A research rover's electronics need a cover that carries 0.5 kg of experiments, takes a hand leaning on its middle with 100 N, and lets out the heat of a 10 W computer. It sits on a rim 128 × 275 mm with 14 mm corners, round a lip 2.5 mm high that is 119.4 mm wide and 266.2 mm long, but is left out at the corners and runs only 220 mm along each side and 76 mm along each end; M3 threads lie at x ±55.5, y ±129 from the rim's middle, but their 281 mm diagonal may be 0.8 mm out. Boards rise 18 mm above the rim, and a fan rises 23 mm between x −37 and −3, y 25 and 44; six lids are made a year.

The lid is a PA12 shell, 32 mm high with 4 mm walls, printed in powder. That leaves 28 mm inside, 5 mm over the fan. Its ribs hang 4 mm lower, still 6 mm above the boards, and are placed to miss the fan.

Under 100 N in the middle, a 60 mm strip across the 120 mm span carries 3,000 N mm. With its rib that gives about 34 MPa at the rib's edge, a figure to confirm by loading a lid. The same strip, with PA12 at 1,700 MPa and a section of 519 mm⁴, sags 100 × 120³ / (48 × 1,700 × 519) = 4.1 mm. That sets the lid's height: at 28 mm, with 1 mm over the fan and 2 mm between ribs and boards, a leaning hand would press it onto both. At 32 mm, 0.9 mm stays free over the fan and 1.9 mm over the boards.

Four 36 mm openings let warm air out, though they also let dust in. The corners are scooped away down to 3 mm ears, so short screws reach the rim. A countersunk head centres itself, so a wider round hole would not absorb the 0.8 mm error. Each seat is therefore a countersunk slot that points to the lid's middle and lets its screw sit 0.5 mm further in or out.

The part in CadQuery (millimetres):

```python
"""Lid. The seam lies on z = 0."""

import math
import cadquery as cq

PLAY = 0.3  # a side, between printed pieces
M3_CLEAR = 3.4
M3_SUNK = 6.72  # head of an ISO 10642 M3
TUB_W = 124
TUB_L = 271
TUB_R = 12
WALL = 4
FLANGE = 2
LID_W, LID_L, LID_H = TUB_W + 2 * FLANGE, TUB_L + 2 * FLANGE, 32  # the top sags 4.1 under a hand's 100 N, and must stay off fan and boards
SCALLOP_R, SCALLOP_BLEND, EAR_T = 17.5, 1.5, 3
LID_SCREWS = (111, 258)
EAR_SLOT_W, EAR_SLOT_TRAVEL = 3.6, 1  # ISO 273 coarse; lid and tub may shrink 0.8 apart from corner to corner
VENT_D, VENT_STEP, VENTS, FAN_HOLES = 36, (38.5, 1), (78, 194), 32  # seats for 40 mm fans
SLOT, SLOTS = (3, 23), (64, 92)
RIB_T, RIB_H, RIB_PITCH = 3, 4, 68
CORNERS = {"front left": (1, -1), "front right": (-1, -1), "rear right": (-1, 1), "rear left": (1, 1)}


def grid(size):
    return [(i * size[0] / 2, j * size[1] / 2) for i, j in CORNERS.values()]


corners = grid((LID_W, LID_L))
outline = (
    cq.Sketch()
    .rect(LID_W, LID_L)
    .push(corners)
    .circle(SCALLOP_R, mode="s")
    .reset()
    .vertices()
    .fillet(SCALLOP_BLEND)
)
lid = cq.Workplane("XY").placeSketch(outline).extrude(LID_H).faces(">Z").edges().chamfer(0.5)

# ears in the scalloped corners
ears = cq.Workplane("XY").rect(LID_W, LID_L).extrude(EAR_T).edges("|Z").fillet(TUB_R + FLANGE)
lid = lid.union(ears).faces("<Z").edges().chamfer(0.6)

cavity = cq.Sketch().rect(LID_W - 2 * WALL, LID_L - 2 * WALL).push(corners).circle(SCALLOP_R + WALL, mode="s")
lid = lid.cut(cq.Workplane("XY").placeSketch(cavity).extrude(LID_H - WALL))

ribs = (
    cq.Workplane("XY", origin=(0, 0, LID_H - WALL - RIB_H))
    .box(RIB_T, LID_L - 2 * WALL, RIB_H, centered=(True, True, False))
    .rarray(1, RIB_PITCH, 1, 3)
    .box(LID_W - 2 * WALL, RIB_T, RIB_H, centered=(True, True, False))
)
lid = lid.union(ribs)

fan_screws = [(x + i, y + j) for x, y in grid(VENTS) for i, j in grid((FAN_HOLES, FAN_HOLES))]
lid = (
    lid.faces(">Z")
    .workplane(origin=(0, 0, LID_H))
    .pushPoints(grid(VENTS))
    .cboreHole(VENT_D, VENT_STEP[0], VENT_STEP[1], WALL)
    .pushPoints(fan_screws)
    .cskHole(M3_CLEAR, 2 * 2.7, 90, WALL)
    .pushPoints(grid(SLOTS))
    .rect(*SLOT)
    .cutBlind(-WALL)
)

# countersunk slots that point to the middle: the heads seat, and centre the lid, however it has shrunk
ear_slots = (
    cq.Workplane("XY")
    .pushPoints(
        [cq.Location((x, y, 0), (0, 0, 1), math.degrees(math.atan2(y, x))) for x, y in grid(LID_SCREWS)]
    )
    .slot2D(EAR_SLOT_TRAVEL + EAR_SLOT_W, EAR_SLOT_W)
    .extrude(EAR_T)
)
lid = lid.cut(ear_slots)
ears = lid.faces("+Z").filter(lambda face: abs(face.Center().z - EAR_T) < PLAY)
rims = [edge for ear in ears.vals() for slot in ear.innerWires() for edge in slot.Edges()]
lid = lid.newObject(rims).chamfer((M3_SUNK - EAR_SLOT_W) / 2)

result = lid
```
